The rear end of a small air cylinder needs a closing piece that also holds its speed valve. Measured from the joint face: the neighbouring block has a 27 mm recess, 2.7 mm deep, and air must reach the 13 mm bore at its centre. An O-ring lies round the recess, in a seat 31.9 mm across, and needs a flat face to seal on. Four #8-32 socket screws on a 28.6 mm square pull the whole cylinder together. Their heads are 6.9 mm across and must bear 4.8 mm from the joint face to reach their threads; each pulls 1.8 kN.

Air arrives through a 1/8 NPT port at up to 10.3 bar. It must enter freely past a sprung 4.8 mm ball and leave only past an adjustable needle. Both valves come as cartridges with 1/4-40 threads and 9.5 mm hexagon heads. Each has an O-ring under its head, for a seat 7.1 mm across and 1.3 mm deep, and a shank that reaches 8.5 mm in. The needle shuts on the rim of a 2.4 mm hole, 13.4 mm in; the ball, when shut, has its centre 11.7 mm in. The supply air can be damp. Make it no longer than 16 mm and no more than 42 mm square, for 600 cylinders a year.

Length is tight, and the port decides it. A 1/8 NPT thread is 10.2 mm across at the mouth, so in a 12.7 mm cap it leaves 1.25 mm of wall, and a little under 1 mm at the countersink. A taper fitting wedges its thread apart, which is why I choose steel here. The free-cutting grade suits so many small holes. Zinc plating, the finish specified so far, keeps damp off the outside, but it hardly reaches the valve seats, 13 mm down their bores, where rust would make them leak. Before the cap is made, the finish must change to electroless nickel, 10 µm thick, which coats bores evenly; the 1/4-40 threads are then tapped 0.04 mm oversize.

The blank is 38.1 mm square bar, faced and turned, then drilled. No rod passes here, so the valve drilling runs through the centre, needle at one end and ball at the other. A 3.2 mm hole carries on from the port to meet it.

A ring 2.5 mm high centres the cap in the next block. Its hollow inside gathers air from three 2 mm holes: one from the needle's chamber, two from the ball's, so that the ball can't cover both. The screw heads sink 7.9 mm, which sets their bearing height and keeps the rear face clear.

The part in FreeCAD (millimetres):

```python
"""Cap. Its joint face lies at z = 0."""

import math

import FreeCAD as App
import Part
from FreeCAD import Vector

IN = 25.4
UNS_14_D, UNS_14_PITCH, UNS_14_DRILL = 6.35, IN / 40, 5.7  # 1/4-40
NPT_18_D, NPT_18_DRILL = 10.2, 11 / 32 * IN  # 1/8-27 NPT, ASME B1.20.1, over the truncated roots; its gauge plane lies in the cap's side
NPT_TAPER = 1 / 16
CLEAR_8 = 4.5
SINK_8 = 7.3
POINT = math.tan(math.radians(31))  # height of a 118 degree drill point for each mm of radius
MOUTH = 0.3
SMALL_LEAD = 0.2
FIT = 0.05  # play of a pilot, taken off the male part
SQUARE, SQUARE_R, SEAM, TIE_XY = 3 / 2 * IN, 1.5, 0.2, 9 / 16 * IN
CAP_T = IN / 2
TIE_SINK = 5 / 16 * IN
REGISTER_D = 27
REGISTER_BORE = 24.4
REGISTER_H = 2.5
VALVE_Z = IN / 4
PORT_THREAD_DEPTH, PORT_DEPTH = 10.3, 11.8  # a short-projection tap leaves 7.9 of full thread, and a tight fitting takes 6.9
PORT_WAY_D, PORT_WAY_DEPTH = 3.2, 21
ORIFICE_D = 2.4
TRANSFER_D = 2
TRANSFER_X = 7.4
SECOND_TRANSFER_X, SECOND_TRANSFER_Y = 8.7, 2.5  # the ball's chamber has two ways out, of which the ball can cover only one
CHAMBER_D = 4.2
CHAMBER_DEPTH = 12.9
CHECK_DEPTH = 12.6
BALL_SEAT_D = 3.9  # a 90 degree cone, which the nitrile ball touches 0.5 outside the orifice
FITTING_SEAT_D = 7.1
FITTING_NECK_L = 1.3
FITTING_THREAD_DEPTH = 9
BALL_SEAT_DEPTH = CHECK_DEPTH + (UNS_14_DRILL - BALL_SEAT_D) / 2 * POINT


def corners(a, b):
    return [(-a, -b), (a, -b), (a, b), (-a, b)]


def drilled_depth(pitch, depth):
    """Depth of the full drill under a blind thread."""
    return round(depth + 1.5 * pitch + 0.15, 1)


def tapered(place, normal, r_end, r_mouth, depth):
    """A conical hole from a place on a face, with the normal pointing out of it."""
    return Part.makeCone(r_end, r_mouth, depth, place - normal * depth, normal)


def bored(place, normal, d, depth, mouth=0):
    """A flat-bottomed hole."""
    tools = [Part.makeCylinder(d / 2, depth, place - normal * depth, normal)]
    if mouth:
        tools.append(tapered(place, normal, d / 2, d / 2 + mouth, mouth))
    return tools


def drilled(place, normal, d, depth, mouth=0):
    """A hole that ends in the drill's point."""
    point = tapered(place - normal * depth, normal, 0, d / 2, d / 2 * POINT)
    return bored(place, normal, d, depth, mouth) + [point]


def square_bar():
    bar = Part.makeBox(SQUARE, SQUARE, CAP_T, Vector(-SQUARE / 2, -SQUARE / 2, 0))
    return bar.makeFillet(SQUARE_R, [e for e in bar.Edges if abs(e.CenterOfMass.z - CAP_T / 2) < 0.01])


def end_edges(part):
    return [e for e in part.Edges if abs(e.CenterOfMass.z - CAP_T / 2) > CAP_T / 2 - 0.01]


def fitting_bore(place, normal, depth):
    """O-ring seat and thread for a gland or plug, drilled on to that depth."""
    return (
        bored(place, normal, FITTING_SEAT_D, FITTING_NECK_L, SMALL_LEAD)
        + bored(place, normal, UNS_14_D, FITTING_THREAD_DEPTH)
        + drilled(place, normal, UNS_14_DRILL, depth)
    )


def needle_bore(place, normal):
    """The gland's bore, and the chamber over the needle's seat."""
    return (
        fitting_bore(place, normal, drilled_depth(UNS_14_PITCH, FITTING_THREAD_DEPTH))
        + drilled(place, normal, CHAMBER_D, CHAMBER_DEPTH)
    )


def transfer_places(y):
    """On the joint face: one hole under the needle's chamber, two under the ball's."""
    return [
        Vector(TRANSFER_X, y, 0),
        Vector(-TRANSFER_X, y, 0),
        Vector(-SECOND_TRANSFER_X, y + SECOND_TRANSFER_Y, 0),
    ]


def speed_control(y, z):
    """The port feeds a cross drilling with a needle seat at one end and a ball seat at the other."""
    place, normal = Vector(0, -SQUARE / 2, z), Vector(0, -1, 0)  # 1/8 NPT port
    tools = [
        tapered(place, normal, (NPT_18_D - PORT_THREAD_DEPTH * NPT_TAPER) / 2, NPT_18_D / 2, PORT_THREAD_DEPTH),
        tapered(place, normal, 0, NPT_18_D / 2 + MOUTH, NPT_18_D / 2 + MOUTH),
    ]
    tools += bored(place, normal, NPT_18_DRILL, PORT_DEPTH)

    place, normal = Vector(SQUARE / 2, y, z), Vector(1, 0, 0)
    tools += needle_bore(place, normal)
    tools += bored(place, normal, ORIFICE_D, SQUARE)

    place, normal = Vector(-SQUARE / 2, y, z), Vector(-1, 0, 0)
    tools += fitting_bore(place, normal, CHECK_DEPTH)
    tools.append(tapered(place - normal * BALL_SEAT_DEPTH, normal, 0, BALL_SEAT_D / 2, BALL_SEAT_D / 2))

    for place in transfer_places(y):  # from both chambers to the joint face
        tools += drilled(place, Vector(0, 0, -1), TRANSFER_D, VALVE_Z)
    return tools


cap = square_bar()
cap = cap.makeChamfer(SEAM, end_edges(cap))

register = Part.makeCylinder((REGISTER_D - FIT) / 2, REGISTER_H, Vector(0, 0, -REGISTER_H))
register = register.makeChamfer(SMALL_LEAD, [e for e in register.Edges if e.CenterOfMass.z < -REGISTER_H + 0.01])
register = register.cut(Part.makeCylinder(REGISTER_BORE / 2, REGISTER_H, Vector(0, 0, -REGISTER_H)))
cap = cap.fuse(register).removeSplitter()

holes = []
for x, y in corners(TIE_XY, TIE_XY):
    holes += bored(Vector(x, y, CAP_T), Vector(0, 0, 1), SINK_8, TIE_SINK, MOUTH)
    holes += bored(Vector(x, y, CAP_T), Vector(0, 0, 1), CLEAR_8, CAP_T)
holes += speed_control(0, VALVE_Z)
holes += drilled(Vector(0, -SQUARE / 2, VALVE_Z), Vector(0, -1, 0), PORT_WAY_D, PORT_WAY_DEPTH)
for hole in holes:
    cap = cap.cut(hole)

result = cap.removeSplitter()
Part.show(result)
```
